A hollow post between two columns of lockers hides latches and wiring; design its wall toward the front column, 200 a year. The locker face lies 32 mm from the post's middle. From the locker floor, the ceiling is at 731.7 mm and the door centres at 142, 402.5 and 627 mm. Depths count from the post's front; the back panel is at 450.5. Rivets of 4 mm come at depths 88 and 378: into floor and ceiling 44 mm from the middle, and into shelves at heights 274 and 511. Four more enter the back, 16 mm from the middle, at 35, 255, 475 and 695. At each door a latch 42 mm high fills depths 8.5 to 58, its plate held by M4 at depth 33, ±33 mm. A 17 by 1.9 mm striker enters the front, 14.5 mm from the middle, and an M10 plunger sits 16 mm from it, 50 mm below centre. A shelf may load this wall with 200 N.

The wall has to be half a box, open toward the middle so that wires and the plungers' nuts can be put in. The latches come later, on their plates, from the locker. I fold 1.52 mm 5052 aluminium into a channel: the locker face, plus front and back flanges that stop 0.3 mm short of the post's middle. At top and bottom, 20 mm flanges turn the other way, into the locker, where a riveting tool reaches them.

A shelf's 200 N goes through two rivets: 100 / (4 × 1.52) = 16 MPa of bearing pressure, so thin sheet is enough.

For each latch there is a window 57.5 by 46 mm, wider than the latch so that it can be shifted to set the door flush. Pressed-in M4 nuts above and below hold its plate. The front flange has an 8 mm high slot for the striker and a 10.3 mm hole for the plunger. Everything is laser-cut flat before folding, then painted.

CAD program (FreeCAD, mm):

```python
"""Front divider, drawn where it stands in the robot: the locker floor is at z = 545, the post's middle at y = 59 and its front at x = 228.

Depths run toward -x, and the front column of lockers lies toward -y.
"""

import math
import FreeCAD as App
import Part
from FreeCAD import Vector

LINER_T = 1.52
CLINCH = {3: 4.2, 4: 5.4, 5: 6.4, 6: 8.7}  # holes for self-clinching nuts
RIVET_HOLE = 4.2
FRONT_Y = -254
REAR_Y = 372
ROOF_Z = 1296
BACK_X = -224
FRAME = 17
MID_Y = (FRONT_Y + REAR_Y) / 2
DOOR_GAP = 3
ROW_GAP = 5
ROW_Z = (545, 829, 1066)
OPEN_TOP = ROOF_Z - FRAME
DOOR_ROWS = [(ROW_Z[0] + ROW_GAP / 2, ROW_Z[1] - ROW_GAP / 2), (ROW_Z[1] + ROW_GAP / 2, ROW_Z[2] - ROW_GAP / 2),
             (ROW_Z[2] + ROW_GAP / 2, OPEN_TOP - DOOR_GAP)]
DOOR_MID = [(low + high) / 2 for low, high in DOOR_ROWS]
EJECTOR_AT = (-16, -50)
EJECTOR_D = 10
ROOF_PLAY = 0.8
INNER_X = (BACK_X + LINER_T, 228)
POST_HALF, RIVET_X, LIP = 32, (-150, 140), 20
SHELF_Z = [z + 3 for z in ROW_Z[1:]]
BACK_RIVET_Z = (580, 800, 1020, 1240)
LATCH_BODY = (170, 219.5)
LATCH_HALF = 21
LATCH_PLATE_SCREWS = [(195, -33), (195, 33)]


def polygon(points, radii):
    """A flat face with square corners, rounded to the radii."""
    corners = []
    for k, (here, r) in enumerate(zip(points, radii)):
        a = (points[k - 1] - here).normalize()
        b = (points[(k + 1) % len(points)] - here).normalize()
        middle = here + (a + b) * (r * (1 - math.sqrt(0.5)))
        corners.append((here + a * r, middle, here + b * r))
    edges = []
    for k, (start, middle, end) in enumerate(corners):
        edges.append(Part.LineSegment(corners[k - 1][2], start).toShape())
        if radii[k]:
            edges.append(Part.Arc(start, middle, end).toShape())
    return Part.Face(Part.Wire(edges))


def block(x, y, z):
    """A box between pairs of limits."""
    return Part.makeBox(x[1] - x[0], y[1] - y[0], z[1] - z[0], Vector(x[0], y[0], z[0]))


def rods(d, spots, length, way):
    """Round rods that start at the spots."""
    return [Part.makeCylinder(d / 2, length, Vector(*spot), way) for spot in spots]


SHELF_RIVETS = [(x, z - LIP + 7) for z in SHELF_Z for x in RIVET_X]
BACK_RIVETS = [(MID_Y - POST_HALF / 2, z) for z in BACK_RIVET_Z]
POST_RIVETS = [(x, MID_Y - (POST_HALF + LIP - 8)) for x in RIVET_X]
LINER_TOP = OPEN_TOP - ROOF_PLAY
CEILING = LINER_TOP - LINER_T
RELIEF = 4.5
CUT = 1  # overrun of the cutting tools on each side of the sheet
THROUGH = LINER_T + 2 * CUT
X, Y, Z = Vector(1, 0, 0), Vector(0, 1, 0), Vector(0, 0, 1)

face, (x0, x1) = MID_Y - POST_HALF, INNER_X
inner, outer = LINER_T, 2 * LINER_T  # bend radii

# web with the top and bottom lips
section = [(face - LIP, CEILING - LINER_T), (face, CEILING - LINER_T),
           (face, ROW_Z[0] + LINER_T), (face - LIP, ROW_Z[0] + LINER_T),
           (face - LIP, ROW_Z[0]), (face + LINER_T, ROW_Z[0]),
           (face + LINER_T, CEILING), (face - LIP, CEILING)]
lips = polygon([Vector(x0 + RELIEF, y, z) for y, z in section], [0, inner, inner, 0, 0, outer, outer, 0])
lips = lips.extrude(X * (x1 - x0 - 2 * RELIEF))

# web with the back and front flanges
section = [(x0, MID_Y - 0.3), (x0, face), (x1, face), (x1, MID_Y - 0.3),
           (x1 - LINER_T, MID_Y - 0.3), (x1 - LINER_T, face + LINER_T),
           (x0 + LINER_T, face + LINER_T), (x0 + LINER_T, MID_Y - 0.3)]
flanges = polygon([Vector(x, y, ROW_Z[0] + RELIEF) for x, y in section], [0, outer, outer, 0, 0, inner, inner, 0])
flanges = flanges.extrude(Z * (CEILING - ROW_Z[0] - 2 * RELIEF))

part = lips.fuse(flanges).removeSplitter()

cuts = rods(RIVET_HOLE, [(x0 - CUT, y, z) for y, z in BACK_RIVETS], THROUGH, X)
cuts += rods(RIVET_HOLE, [(x, face - CUT, z) for x, z in SHELF_RIVETS], THROUGH, Y)
cuts += rods(RIVET_HOLE, [(x, y, ROW_Z[0] - CUT) for x, y in POST_RIVETS], CEILING - ROW_Z[0] + 2 * CUT, Z)
cuts += rods(CLINCH[4], [(x, face - CUT, mid + z) for mid in DOOR_MID for x, z in LATCH_PLATE_SCREWS], THROUGH, Y)
cuts += rods(EJECTOR_D + 0.3, [(x1 - LINER_T - CUT, MID_Y + EJECTOR_AT[0], mid + EJECTOR_AT[1]) for mid in DOOR_MID], THROUGH, X)
for mid in DOOR_MID:  # windows for the latches, slots for the strikers
    cuts.append(block((LATCH_BODY[0] - 6, LATCH_BODY[1] + 2), (face - CUT, face + LINER_T + CUT),
                      (mid - LATCH_HALF - 2, mid + LATCH_HALF + 2)))
    cuts.append(block((x1 - LINER_T - CUT, x1 + CUT), (MID_Y - 25, MID_Y), (mid - 4, mid + 4)))

result = part.cut(cuts).removeSplitter()
Part.show(result)
```
